This piece closes a robot's hollow base and carries its slewing drive. With heights in mm from the base's foot and the slewing axis as centre, it sits at 182 on eight M8 screws at (-152, ±62), (-52, ±106), (50, ±106) and (106, ±48), with 8 mm dowels at (0, -108) and (108, 0), below a turning rim at 231; a 176 mm reducer seats at 224 on twelve M8 screws from below, on a 158 circle at ±10° to ±120°, and a motor hangs from 182 at x = -84 (spigot 95, four M8 on 115), whose 42 mm pinion drives a 132 mm gear at 205 to 218, in grease above a 48x65x8 shaft seal. It bears slewing peaks of 1,100 N m and one 40 kN sideways blow, at a height of about 240, on a stop block, 92 wide and 20 deep, seated at 188 and x = -156, whose two M10 screws at y = ±34 pass through into the base. Two M5 harness posts hang from it at (46, ±36), an M8x1 grease plug sits in its front edge at 211, a 4 mm gauge pin for zeroing the axis enters its right edge at 218, and rubber plugs close its four tooling holes; 1,000 a year.

The piece has to hold reducer, motor and gears in line and take a hard blow at one edge. Grey iron is stiff and cheap, and weight does no harm in a base. It is sand cast, machined from both sides and drilled from two edges, 46 mm thick from 182 to 228, which leaves 3 mm under the turning rim.

The reducer's pilot is bored to H7, since it centres the whole arm. Below it a 136 mm chamber clears the gear by 2 mm all round, and a 48 mm pocket clears the pinion by 3. The seal goes in from above onto a shoulder at 193, so grease pressure pushes it home. A recess round the motor's spigot takes an O-ring.

A tail runs back to x = -172 for the stop block. The block sits in a slot with about 30 mm of iron or more on each side, holed by one base screw. The blow presses on 20 × 18 mm of its foot: 40,000 / 360 = 111 MPa on average, which iron bears well in compression. The iron beside the slot also bends, with the load 19 mm from its root: 40,000 × 19 / (46 × 35² / 6) = 81 MPa of tension, well under grey iron's 200 or more. The blow lands 43 mm above the middle of the foot and tips the block with 40 × 43 = 1,720 N m; its two M10 screws, class 12.9 and tightened to some 45 kN each, hold it down with 2 × 45 × 46 = 4,140.

The part in FreeCAD (millimetres):

```python
"""Base top. Carries the J1 reducer above and the J1 motor below; the gears run in its pockets."""

import math
import FreeCAD as App
import Part
from FreeCAD import Vector

DRAFT, STOCK, LEAD_IN = 1.5, 3, 0.5
PITCH = {5: 0.8, 8: 1.25}
CLEAR = {8: 9, 10: 11}
SINK = {8: 14}
DRILL_POINT, JIG_POINT = 140, 118


def polar(r, angle, centre=(0, 0)):
    return centre[0] + r * math.cos(math.radians(angle)), centre[1] + r * math.sin(math.radians(angle))


def circle_of(d, count, first=0, centre=(0, 0)):
    """A bolt circle."""
    return [polar(d / 2, first + k * 360 / count, centre) for k in range(count)]


def both_sides(points):
    return [*points, *((u, -v) for u, v in reversed(points))]


BASE_H = 182
TOOLING_D, TOOLING_SINK = 6.6, (14, 4)  # holes by which the iron castings are screwed to the mill's plate
DECK_TOOLING = both_sides([(-84, -76), (80, -80)])
DECK_R, DECK_TOP, DECK_WIDEST = 134, 228, 200
DECK_TAIL = (-172, -40, -82, 82, 20)
DECK_BOSS = (116, 140, -22, 22, 10)
DECK_BOLTS = both_sides([(-152, -62), (-52, -106), (50, -106), (106, -48)])
DECK_DOWELS, DECK_DOWEL = [(0, -108), (108, 0)], (8, 20)
J1_MODULE = 1.5
J1_PINION_TEETH = 26
J1_GEAR_TEETH = 86
J1_MOTOR_AT = (-J1_MODULE * (J1_PINION_TEETH + J1_GEAR_TEETH) / 2, 0)
J1_TEETH_Z = (205, 218)
J1_SEAT = 224
J1_CARRIER_D = 176
J1_CARRIER_BOLTS = [polar(79, s * (10 + 22 * k)) for s in (-1, 1) for k in range(6)]
SLEEVE_D = 50
J1_SEAL = (48, 65, 8)
J1_SEAL_Z = 193
STOP_X = (-166, -146)
STOP_Z = (188, 206, 231, 245)
STOP_FOOT = 92
STOP_MIDDLE = sum(STOP_X) / 2
STOP_SCREWS = [(STOP_MIDDLE, y) for y in (-34, 34)]
MOTOR_J1 = {"spigot": 95, "circle": 115}
SPIGOT_H = 3
MOTOR_RECESS = (4.2, 1.15)
GREASE_PORTS = [("+X", DECK_R + 4, 66, (0, 211))]
ZERO_PIN = (4, 5)
ZERO_HOLES = [("-Y", 1 - DECK_R, (0, 218))]
CLAMP_POSTS = [(46, -36), (46, 36)]


def spot(side, level, u=0, v=0):
    """The point (u, v) of the plane at that level: (y, z) across X, (x, z) across Y, (x, y) across Z."""
    return Vector(*{"X": (level, u, v), "Y": (u, level, v), "Z": (u, v, level)}[side[-1]])


def sign(side):
    return -1 if side[0] == "-" else 1


def outline(box, level, inset=0):
    """A rectangle (u0, u1, v0, v1, corner radius), moved inward by the inset."""
    u0, u1, v0, v1, r = box
    corners = [(u1 - r, v0 + r, 270), (u1 - r, v1 - r, 0), (u0 + r, v1 - r, 90), (u0 + r, v0 + r, 180)]
    arcs = [Part.makeCircle(r - inset, Vector(u, v, level), Vector(0, 0, 1), a, a + 90) for u, v, a in corners]
    edges = []
    for arc, after in zip(arcs, arcs[1:] + arcs[:1]):
        edges += [arc, Part.makeLine(arc.valueAt(arc.LastParameter), after.valueAt(after.FirstParameter))]
    return Part.Wire(edges)


def lean(height, angle=DRAFT):
    return abs(height) * math.tan(math.radians(angle))


def slab(box, low, high, parting, edge=(0, 0)):
    """Drafted both ways from the parting."""
    solid = Part.makeLoft([outline(box, z, lean(z - parting)) for z in (low, parting, high)], True, True)
    for level, r in zip((low, high), edge):
        if r:
            solid = solid.makeFillet(r, [e for e in solid.Edges if abs(e.CenterOfMass.z - level) < 0.01])
    return solid


def turned(profile, side="+Z", centre=(0, 0)):
    """A solid of revolution about an axis along that side; profile: (radius, level)."""
    points = [spot(side, level, centre[0] + r, centre[1]) for r, level in profile]
    face = Part.Face(Part.makePolygon(points + points[:1]))
    return face.revolve(spot(side, 0, *centre), spot(side, 1), 360)


def bore(side, top, floor, d, centre=(0, 0), fit=False):
    """A round pocket. A fit is H7 and has a lead-in."""
    mouth = [(d / 2, top - sign(side) * LEAD_IN), (d / 2 + LEAD_IN, top)] if fit else [(d / 2, top)]
    return turned([(0, floor), (d / 2, floor), *mouth, (0, top)], side, centre)


def point(d, angle=DRILL_POINT):
    return d / 2 / math.tan(math.radians(angle / 2))


def drill(side, top, bottom, d, points, flat=False, angle=DRILL_POINT):
    """Full diameter from top to bottom."""
    tip = bottom - sign(side) * (0 if flat else point(d, angle))
    return [turned([(0, tip), (d / 2, bottom), (d / 2, top), (0, top)], side, p) for p in points]


def tap(side, top, m, depth, points, pitch=None):
    """Threads at their major diameter, drilled three pitches deeper."""
    pitch = pitch or PITCH[m]
    end, core = top - sign(side) * depth, round(m - pitch, 1)
    bottom = end - sign(side) * 3 * pitch
    profile = [(0, bottom - sign(side) * point(core)), (core / 2, bottom), (core / 2, end), (m / 2, end), (m / 2, top), (0, top)]
    return [turned(profile, side, p) for p in points]


def counterbore(side, top, seat, bottom, m, points):
    return drill(side, top, seat, SINK[m], points, flat=True) + drill(side, seat, bottom, CLEAR[m], points)


def motor_seat(side, face, depth, motor, centre=(0, 0)):
    """The pilot of a motor that closes a grease chamber, with the recess for its O-ring."""
    floor = face - sign(side) * MOTOR_RECESS[1]
    return [
        bore(side, face, floor, motor["spigot"] + MOTOR_RECESS[0], centre),
        bore(side, floor, face - sign(side) * depth, motor["spigot"], centre, fit=True),
    ]


def tooling_holes(points, top, bottom, *sunk):
    """sunk: the faces (side, level) that are milled over the screws' heads."""
    holes = []
    for side, level in sunk:
        holes += drill(side, level + sign(side) * STOCK, level - sign(side) * TOOLING_SINK[1], TOOLING_SINK[0], points, angle=JIG_POINT)
    return holes + drill("-Z", bottom, top + 1, TOOLING_D, points)


def base_top_outside():
    low, high = BASE_H - STOCK, DECK_TOP + STOCK
    casting = turned([(0, low), (DECK_R - 9, low), (DECK_R, DECK_WIDEST), (DECK_R - 1, high), (0, high)])
    casting = casting.fuse(slab(DECK_TAIL, low, high, DECK_WIDEST))
    casting = casting.fuse(slab(DECK_BOSS, DECK_WIDEST - 4, DECK_TOP - 5, DECK_WIDEST, edge=(2, 3)))
    casting = casting.removeSplitter()
    return casting.cut(turned([(0, DECK_WIDEST + 6), (61, DECK_WIDEST + 6), (65, DECK_WIDEST + 10), (66, high), (0, high)]))


# underside and top face
top = base_top_outside().common(Part.makeBox(330, 290, DECK_TOP - BASE_H, Vector(-185, -145, BASE_H)))

tools = [
    *tooling_holes(DECK_TOOLING, DECK_TOP, BASE_H, ("-Z", BASE_H), ("+Z", DECK_TOP)),
    bore("+Z", DECK_TOP, J1_SEAT, J1_CARRIER_D, fit=True),  # reducer pilot
    bore("+Z", J1_SEAT, J1_TEETH_Z[0] - 2, 136),  # gear chamber
    bore("+Z", J1_TEETH_Z[0] - 2, BASE_H - 1, SLEEVE_D + 2),  # sleeve bore
    bore("+Z", J1_TEETH_Z[0] - 2, J1_SEAL_Z, J1_SEAL[1], fit=True),  # seal seat
    *motor_seat("-Z", BASE_H, SPIGOT_H + 1, MOTOR_J1, J1_MOTOR_AT),
    bore("-Z", BASE_H + 4, J1_TEETH_Z[1] + 2, 48, J1_MOTOR_AT),  # pinion chamber
    *tap("-Z", BASE_H, 8, 13, circle_of(MOTOR_J1["circle"], 4, 45, J1_MOTOR_AT)),  # motor screws
    *drill("-Z", BASE_H, J1_SEAT + 1, CLEAR[8], J1_CARRIER_BOLTS),  # carrier screws
    *drill("-Z", BASE_H, BASE_H + 12, DECK_DOWEL[0], DECK_DOWELS),  # dowel holes
    *tap("-Z", BASE_H, 5, 10, CLAMP_POSTS),  # harness posts
    *counterbore("+Z", DECK_TOP, DECK_TOP - 9, BASE_H - 1, 8, DECK_BOLTS),  # base screws
]

# stop block seat
stop_seat = (STOP_X[0] - 16, STOP_X[1] + 9, -STOP_FOOT / 2 - 0.3, STOP_FOOT / 2 + 0.3, 8.5)
tools.append(Part.Face(outline(stop_seat, STOP_Z[0])).extrude(Vector(0, 0, DECK_TOP - STOP_Z[0])))
tools += drill("-Z", BASE_H, STOP_Z[0] + 1, CLEAR[10], STOP_SCREWS)  # stop block screws

for side, seat, end, centre in GREASE_PORTS:
    tools += tap(side, seat + sign(side) * 2, 8, 12, [centre], pitch=1)  # grease plug
    tools += drill(side, seat - sign(side) * 13, end, 5, [centre])  # grease passage

for side, face, centre in ZERO_HOLES:
    tools += drill(side, face + sign(side), face - sign(side) * ZERO_PIN[1], ZERO_PIN[0], [centre])  # zero pin hole

for tool in tools:
    top = top.cut(tool)

result = top.removeSplitter()
Part.show(result)
```
